This part holds a mower's blade motor and slides up and down in the chassis to set the cutting height. Datum: the motor's axis, and z = 0 at its mounting face.

- Motor: 52 mm across, 58 mm high, with a 16 × 2 mm spigot. Six M4 holes on a 38 mm circle; a 3 mm dowel hole 13 mm from the axis, midway between two of them.
- Blade shield below, its top at z = -4. Between them a rubber flange, 1.5 mm thick with a 54.6 mm bore, is clamped. The stub of the shield's sprue stands on its top, 13 mm from the axis and opposite the dowel hole; it needs a pocket 6.5 mm across and 0.8 mm deep.
- Guide: four lands at radius 33.3 mm, 90° apart, z 21.5 to 81.5 at the highest setting and 35 mm higher at the lowest.
- Three slots in the guide, 4.3 mm wide and 120° apart, one of them on the dowel hole's side and midway between two lands, lead to ramps at radius 37.3 to 41.3 mm, which carry the cutter at z = 78.5. Posts above them end at z = 88 at the highest setting.
- Load: 10 N, or 50 N when set down hard.
- Wet below, dry inside.
- 10,000 a year.

The cup has to be stiff beside a warm motor and slide without jamming. Glass-filled nylon suits the heat, but it swells in damp air, so the guides get 0.35 mm of play a side.

- The wall is 2.6 to 2.9 mm and drafted by half a degree outside. A drafted wall would guide at one height only, so four narrow ribs near the top run parallel for 30 mm, at radius 32.95 mm.
- Three lugs, 4 mm wide and 9 mm high, pass the slots and rest on the ramps with rounded feet. At 50 N each takes 17 N on a 6.4 mm lever: about 2 MPa.
- The floor is 4 mm thick. An O-ring groove, 1.5 mm deep for a 2 mm ring, lies outside the six screw holes, so water that follows a screw stays out.
- A moulded peg enters the dowel hole and sets the motor's angle.
- A step under the floor squeezes the rubber flange by 0.2 mm.

CAD program (CadQuery, mm):

```python
"""Motor cup. The motor's mounting face, the brief's z = 0, lies at z = 30.5 here."""

import math
import cadquery as cq

WALL_R = 1.5
CUP_Z, CUP_TOP, CUP_R, CUP_SPIGOT_R = 26.5, 118, 32.85, 27
MOTOR_FACE_Z = CUP_Z + 4
CUTTER_MOTOR_PCD = 38
CUTTER_HOLE = 4.5
CUTTER_RING, MOTOR_PEG_AT, MOTOR_PEG_D = (46, 2), (-13, 0), 3  # the O-ring outside the motor's screws, and the peg that clocks the motor
SHIELD_GATE = (13, 0)
GATE_POCKET = (6.5, 0.8)
LUGS, LUG_W, LUG_H = 3, 4, 9
LANDS, LAND_R, LAND_PLAY, LAND_Z = 4, 33.3, 0.35, 88  # parallel lands in the sleeve, and on the cup above this height, guide the cutter; the nylon cup has room to swell
BELLOWS_FLANGE = 1.5
RAMP_R = (37.3, 41.3)


def slope(degrees):
    return math.tan(math.radians(degrees))


def polar(r, degrees):
    return r * math.cos(math.radians(degrees)), r * math.sin(math.radians(degrees))


def pin(at, d, start, end, draft):
    """A round post or core pin, d across at start and narrowing toward end."""
    length = end - start
    return cq.Workplane(obj=cq.Solid.makeCone(d / 2, d / 2 - length * slope(draft), length, cq.Vector(at[0], at[1], start), cq.Vector(0, 0, 1)))


LUG_ANGLES = [60 + 360 * k / LUGS for k in range(LUGS)]
LAND_ANGLES = [45 + 360 * k / LANDS for k in range(LANDS)]
MOTOR_SCREWS, SHIELD_SCREWS = ([polar(CUTTER_MOTOR_PCD / 2, first + 120 * k) for k in range(3)] for first in (30, 90))

foot_r, seat_z = CUP_R - (CUP_TOP - CUP_Z) * slope(0.5), CUP_Z + BELLOWS_FLANGE - 0.2
cup = (
    cq.Workplane("XZ")
    .polyline([
        (8.1, CUP_Z), (CUP_SPIGOT_R - 0.4, CUP_Z), (CUP_SPIGOT_R + 0.1, seat_z), (foot_r, seat_z),
        (CUP_R, CUP_TOP), (CUP_R - 2.6, CUP_TOP), (foot_r - 2.9, MOTOR_FACE_Z),
        (8.9, MOTOR_FACE_Z), (8.1, MOTOR_FACE_Z - 0.8),
    ])
    .close()
    .revolve(360, (0, 0, 0), (0, 1, 0))
)

# the inside corner between the floor and the wall
cup = (
    cup.edges("%CIRCLE")
    .filter(lambda e: abs(e.Center().z - MOTOR_FACE_Z) < 0.01 and e.radius() > CUP_SPIGOT_R)
    .fillet(WALL_R)
)

# O-ring groove
ring_r = sum(CUTTER_RING) / 2
groove = (
    cq.Workplane("XY", origin=(0, 0, MOTOR_FACE_Z - 1.5))
    .circle(ring_r + 2.7 / 2)
    .circle(ring_r - 2.7 / 2)
    .extrude(1.5)
)
cup = cup.cut(groove)

# lands and motor peg
crest = LAND_R - LAND_PLAY
land = cq.Workplane(obj=cq.Solid.makeLoft(
    [
        cq.Wire.makePolygon(
            [cq.Vector(CUP_R - 1.5, -w, z), cq.Vector(r, -w, z), cq.Vector(r, w, z), cq.Vector(CUP_R - 1.5, w, z)],
            close=True,
        )
        for z, r, w in ((LAND_Z - 5, foot_r, 0.55), (LAND_Z, crest, 0.6), (CUP_TOP, crest, 0.9))
    ],
    True,
))
for a in LAND_ANGLES:
    cup = cup.union(land.rotate((0, 0, 0), (0, 0, 1), a))
cup = cup.union(pin(MOTOR_PEG_AT, MOTOR_PEG_D, MOTOR_FACE_Z - 1, MOTOR_FACE_Z + 3.5, 4))

# lugs
lug_z = CUP_TOP - LUG_H + LUG_W / 2
lug = (
    cq.Workplane("YZ", origin=(CUP_R - 2, 0, 0))
    .moveTo(-LUG_W / 2, lug_z)
    .threePointArc((0, CUP_TOP - LUG_H), (LUG_W / 2, lug_z))
    .lineTo(LUG_W / 2 + 0.08, CUP_TOP)
    .lineTo(-LUG_W / 2 - 0.08, CUP_TOP)
    .close()
    .extrude(RAMP_R[1] + 2.5 - CUP_R)
)
for a in LUG_ANGLES:
    cup = cup.union(lug.rotate((0, 0, 0), (0, 0, 1), a))

# screw holes and gate pocket
holes = (
    cq.Workplane("XY", origin=(0, 0, CUP_Z))
    .pushPoints(MOTOR_SCREWS + SHIELD_SCREWS)
    .circle(CUTTER_HOLE / 2)
    .extrude(MOTOR_FACE_Z - CUP_Z)
)
cup = cup.cut(holes).cut(pin(SHIELD_GATE, GATE_POCKET[0], CUP_Z, CUP_Z + GATE_POCKET[1], 20))

result = cup
```
